- Holds the end of the welding wire's conduit in line with a robot's wire feeder.
- Datum: the face against which the conduit coupling seats, at the level of the feeder's floor plate.
- Wire line: 70 mm above the floor plate, square to that face.
- Coupling: M12 x 1 thread, 12 mm long, with a 22 mm shoulder and a lock nut 5 mm thick.
- Floor plate: two M5 threads, 22 mm in front of the face and 12 mm to either side of the wire line.
- Load: the conduit pulls with up to 100 N along the wire as the arm moves.
- Dust and spatter, indoors; 1,500 a year.

A bracket with one fold does it: S235 plate, cut by laser, 42 mm wide, with a wall 84 mm high and a foot 32 mm long.

The plate is 5 mm thick. With the 5 mm nut that uses 10 of the thread's 12 mm. The pull of 100 N at 70 mm makes 7,000 N mm. Across the foot's two screw holes 31 mm of width remain, so the stress is 7,000 / (31 x 5² / 6) = 54 MPa, far below the 235 MPa yield. Wall and foot together give way by about 0.2 mm, so the wire keeps its line.

The coupling's hole is 12.5 mm, with nearly 8 mm of plate above it. The fold has a 5 mm inside radius, one plate thickness, so the outside does not crack. It ends 10 mm from the seating face, well short of the screw heads. The foot's holes are 5.5 mm, which lets the bracket be lined up before it is tightened.

The model, in CadQuery:

```python
"""Conduit upright. X runs along the wire, Z up from the top of the floor plate; the coupling's seating face lies at X = -124."""

import cadquery as cq

CLEARANCE = {3: 3.4, 4: 4.5, 5: 5.5, 6: 6.6, 8: 9, 10: 11}
WIRE_Z = 70
UPRIGHT_X = -124
UPRIGHT_T = 5
UPRIGHT_SCREWS = [(UPRIGHT_X + 22, y) for y in (-12, 12)]

upright = (
    cq.Workplane("XZ")
    .polyline([
        (UPRIGHT_X, WIRE_Z + 14),
        (UPRIGHT_X, 0),
        (UPRIGHT_X + 32, 0),
        (UPRIGHT_X + 32, UPRIGHT_T),
        (UPRIGHT_X + UPRIGHT_T, UPRIGHT_T),
        (UPRIGHT_X + UPRIGHT_T, WIRE_Z + 14),
    ])
    .close()
    .extrude(21, both=True)
    .edges(cq.selectors.NearestToPointSelector((UPRIGHT_X, 0, 0)))
    .fillet(2 * UPRIGHT_T)
    .edges(cq.selectors.NearestToPointSelector((UPRIGHT_X + UPRIGHT_T, 0, UPRIGHT_T)))
    .fillet(UPRIGHT_T)
)

coupling_hole = (
    cq.Workplane("YZ", origin=(UPRIGHT_X, 0, WIRE_Z))
    .circle(12.5 / 2)
    .extrude(UPRIGHT_T)
)
passages = (
    cq.Workplane("XY")
    .pushPoints(UPRIGHT_SCREWS)
    .circle(CLEARANCE[5] / 2)
    .extrude(UPRIGHT_T)
)

result = upright.cut(coupling_hole).cut(passages)
```
